An 18 mm square video board in a toy quadcopter gives off 0.8 W, and this piece carries it across an open hatch and spreads its heat; 200,000 are needed a year. With the middle of the deck as datum, the hatch is 20.4 mm wide in x and 26.6 long in y, pins 1.1 mm across and 0.9 high stand at (±11.5, 4.6), and the board is stuck on through a 16 mm square of thermal tape. The cover above has a 45° inner flank, 14.3 mm in radius at the deck, and is to hold the piece down. Its two hooks, 4 mm wide, pass at x = ±9.8 to ±11.5, a 6 mm ribbon rises at y = −12, three thin leads and an aerial pass near y = 11, and air must get by as well.

Heat has to run sideways from a small board, which soft aluminium does well at little weight. A 0.3 mm disc stamped from 1050 is enough. It has about 490 mm² a side, against 320 for the board, and black anodising helps it to radiate.

The disc is 28 mm across, so its upper edge just meets the cover's flank at 14.0 mm radius. The cover holds it down without screws. It rests on the deck on both sides of the hatch, and two 1.3 mm holes drop over the pins with 0.1 mm all round.

Four notches start 9.5 mm from the middle. Two of them, 5 mm wide, clear the hooks by 0.5 mm a side. The other two, 10 mm wide, pass the ribbon in front and the leads and aerial behind, and leave room for the air. Their inner corners are rounded to 0.8 mm.

The model, in FreeCAD:

```python
"""Heat spreader. It bridges the hatch; its notches pass the dome's hooks, the ribbon, the leads and the air."""

import FreeCAD as App
import Part
from FreeCAD import Vector

WALL = 1.0
DOME_R = 15.7
HOOK_W = 4
DOWEL_D = 1.1
DOWEL_PLAY = 0.1
FOAM_CORNER = 0.8
SPREADER_T, SPREADER_NOTCH, SPREADER_WAY, SPREADER_HOOK_WAY = 0.3, 9.5, 10, HOOK_W + 1
SPREADER_R = DOME_R - 1.4 * WALL - SPREADER_T  # the dome's cone holds its rim down
SPREADER_PINS = [(-11.5, 4.6), (11.5, 4.6)]

plate = Part.makeCylinder(SPREADER_R, SPREADER_T)

cuts = []
for wide, start in ((SPREADER_HOOK_WAY, 0), (SPREADER_WAY, 90)):
    notch = Part.makeBox(SPREADER_R, wide, SPREADER_T, Vector(SPREADER_NOTCH, -wide / 2, 0))
    upright = [e for e in notch.Edges if e.BoundBox.ZLength > SPREADER_T / 2]
    notch = notch.makeFillet(FOAM_CORNER, upright)
    for angle in (start, start + 180):
        cuts.append(notch.rotated(Vector(0, 0, 0), Vector(0, 0, 1), angle))
for x, y in SPREADER_PINS:
    cuts.append(Part.makeCylinder((DOWEL_D + 2 * DOWEL_PLAY) / 2, SPREADER_T, Vector(x, y, 0)))

for tool in cuts:
    plate = plate.cut(tool)

result = plate.removeSplitter()
Part.show(result)
```
